A cart's frame rests on the pivot pins of two rocking wheel carriers, and this part seats the outer end of a pin in a 6.35 mm steel web with a 42.2 mm hole. The pin is 29.95 mm in diameter, has a chamfer 1 mm long at its end, ends 5 mm short of the web's inner face, comes in from below and is clamped endwise by an M16 cap screw from outside; the carrier's bush flange turns 10.3 mm from the same face. Each pin end carries up to 2.25 kN downwards from the frame, the welded frame may be 1 mm wider or narrower than the pin, and 800 seats are required yearly.

A closed bore would force the pin in sideways and need both webs bored in line. I make an open saddle instead: half round above with a 15.05 mm radius, and flared 10° a side below, so the pin finds its seat as the carrier is lifted.

The saddle is 5 mm deep. Its floor is the stop for the pin's end, and the bolt draws the web of a wide frame in onto it. A narrow frame has to be sprung open as the pin enters. The pin's chamfer leaves 4 mm of that to bear, so the pressure is 2250 N / (30 × 4 mm) = 19 MPa, easy for S235.

The body is turned, with a 50 mm rim 10 mm high that stays 0.3 mm clear of the bush flange. A 42 mm spigot fills the web's hole and ends flush outside, giving the screw head solid steel to bear on. A 17 mm hole passes the bolt. The fillet under the screw's head may be 17.7 mm across and would catch on a sharp outer edge, so a 0.5 mm chamfer opens that edge to 18 mm. The saddle is milled, and the boss is welded in and coated with the frame. The saddle and the screw head's seat are masked, as paint would fill the pin's 0.075 mm of clearance a side and creep under the clamp, which slackens the bolt.

CAD program (build123d, mm):

```python
"""Pin boss. z = 0 is the web's inner face, with z outward and y up; the web springs the 1 mm by which a welded frame may differ from the pin"""

import math
from build123d import *

WEB_T = 6.35
CLEAR = {3: 3.4, 4: 4.5, 5: 5.5, 6: 6.6, 8: 9, 16: 17}  # ISO 273 clearance holes
PIN_D = 30
TUBE_D = 50
BOSS_D = 42
BOSS_H = 10
SADDLE_DEPTH = 5
SADDLE_FLARE = 10
CUT = Mode.SUBTRACT


def outline(*corners):
    """A face through corners (x, y) or (x, y, radius)."""
    points, runs, edges = [Vector(c[0], c[1]) for c in corners], [], []
    for k, corner in enumerate(corners):
        p = points[k]
        if len(corner) == 2:
            runs.append((p, p))
            continue
        a, b = (points[k - 1] - p).normalized(), (points[(k + 1) % len(points)] - p).normalized()
        half = math.acos(a.dot(b)) / 2
        reach = corner[2] / math.tan(half)
        runs.append((p + a * reach, p + (a + b).normalized() * corner[2] * (1 / math.sin(half) - 1), p + b * reach))
    for run, after in zip(runs, runs[1:] + runs[:1]):
        if len(run) == 3:
            edges.append(Edge.make_three_point_arc(*run))
        if (after[0] - run[-1]).length > 1e-6:
            edges.append(Edge.make_line(run[-1], after[0]))
    face = Face(Wire(edges))
    return face if face.normal_at().Z > 0 else outline(*corners[::-1])


def turned(*corners):
    """Revolves corners (radius, z) about z in the open part."""
    revolve(Plane.XZ * outline(*corners), Axis.Z)


def saddle_line():
    """The seat of a pivot pin's end: half round above, and flared below, where the pin comes in."""
    r, flare = PIN_D / 2 + 0.05, math.radians(SADDLE_FLARE)
    mouth = r / math.cos(flare) + PIN_D * math.tan(flare)
    return outline((0, r / math.sin(flare), r), (-mouth, -PIN_D, 7), (mouth, -PIN_D, 7))


length = WEB_T
hole = CLEAR[16]

rim, spigot = TUBE_D / 2, BOSS_D / 2
with BuildPart() as boss:
    # the hole's outer chamfer clears the fillet under the screw's head
    turned((rim - 1, -BOSS_H), (rim, 1 - BOSS_H), (rim, 0), (spigot, 0), (spigot, length - 0.5), (spigot - 0.5, length),
           (hole / 2 + 0.5, length), (hole / 2, length - 0.5), (hole / 2, -BOSS_H))
    extrude(Pos(0, 0, -BOSS_H) * saddle_line(), SADDLE_DEPTH, mode=CUT)

result = boss.part
```
